Ten machines a year carry a horn-shaped trim on each side of the hood as their mark, and this is the left one; it also helps to clamp the 3 mm side panel that it lies on. Its three M6 nuts sit behind the panel, at 0, 0 for the rearmost, then 105 mm forward and 43 down, and 182 forward and 102 down. Below it, a fender's upper edge runs about 101 mm under the first nut, falling to 142 at 190 mm forward and 192 at 260 forward, and must stay clear; the trim sees sun, rain and knocks from branches, but no working load.

The shape is all curves and exists for looks, at ten a year for this hand. Printing in PA12 needs no mould and lets the form change, and dyeing makes it black.

The horn is 378 mm long and stands 46 mm off the panel, so that it reads as a solid body from a distance. Its back and belly are smooth curves that taper to both ends, and the outer edge of the back is rounded by 16 mm.

Eleven slanting grooves cross the back like growth rings. They start near the panel and deepen outwards.

Each screw sits in a 19 mm counterbore, which takes an 18 mm washer and leaves 11 mm of nylon under it. The heads disappear into the body, and short screws do.

The model, in CadQuery:

```python
"""Horn left.

x runs forward and y up, and the brief's rearmost nut, its 0, 0, is at 140, 708 here. The flat side on the panel is z = 0, and the horn stands out towards -z.
"""

import cadquery as cq

UP = (0, 0, 1)
CLEAR = {3: 3.4, 5: 5.5, 6: 6.6, 8: 9, 10: 11, 12: 13.5, 14: 15.5}  # clearance holes, ISO 273 medium
HORN_W = 46
HORN_SCREWS = [(140, 708), (245, 665), (322, 606)]
HORN_BACK = [(8, 716), (70, 750), (185, 741), (285, 703), (355, 645), (386, 575)]
HORN_BELLY = [(358, 560), (300, 602), (200, 660), (100, 692), (22, 694)]
HORN_NOTCHES, HORN_SEAT, COVER_WASHER = 11, 11, (6.4, 18, 1.6)


def rod(d, a, b):
    way = b - a
    return cq.Workplane(obj=cq.Solid.makeCylinder(d / 2, way.Length, a, way))


def make_horn_right():
    back = cq.Edge.makeSpline([cq.Vector(*p) for p in HORN_BACK])
    horn = (
        cq.Workplane("XY")
        .spline(HORN_BACK)
        .lineTo(*HORN_BELLY[0])
        .spline(HORN_BELLY[1:], includeCurrent=True)
        .close()
        .extrude(HORN_W)
        .faces(">Z")
        .edges(cq.selectors.LengthNthSelector(-1))
        .fillet(16)
    )
    for k in range(HORN_NOTCHES):  # growth rings
        u = 0.18 + 0.74 * k / (HORN_NOTCHES - 1)
        crest, inward = back.positionAt(u), back.tangentAt(u).cross(cq.Vector(*UP))
        horn = horn.cut(rod(14, crest - inward * 8 + cq.Vector(0, 0, 4), crest + inward * 14 + cq.Vector(0, 0, HORN_W + 8)))
    screws = cq.Workplane("XY").pushPoints(HORN_SCREWS).circle(CLEAR[6] / 2).extrude(HORN_W)
    seats = (
        cq.Workplane("XY", origin=(0, 0, HORN_SEAT))
        .pushPoints(HORN_SCREWS)
        .circle((COVER_WASHER[1] + 1) / 2)
        .extrude(HORN_W - HORN_SEAT)
    )
    return horn.cut(screws).cut(seats)


result = make_horn_right().mirror("XY")
```
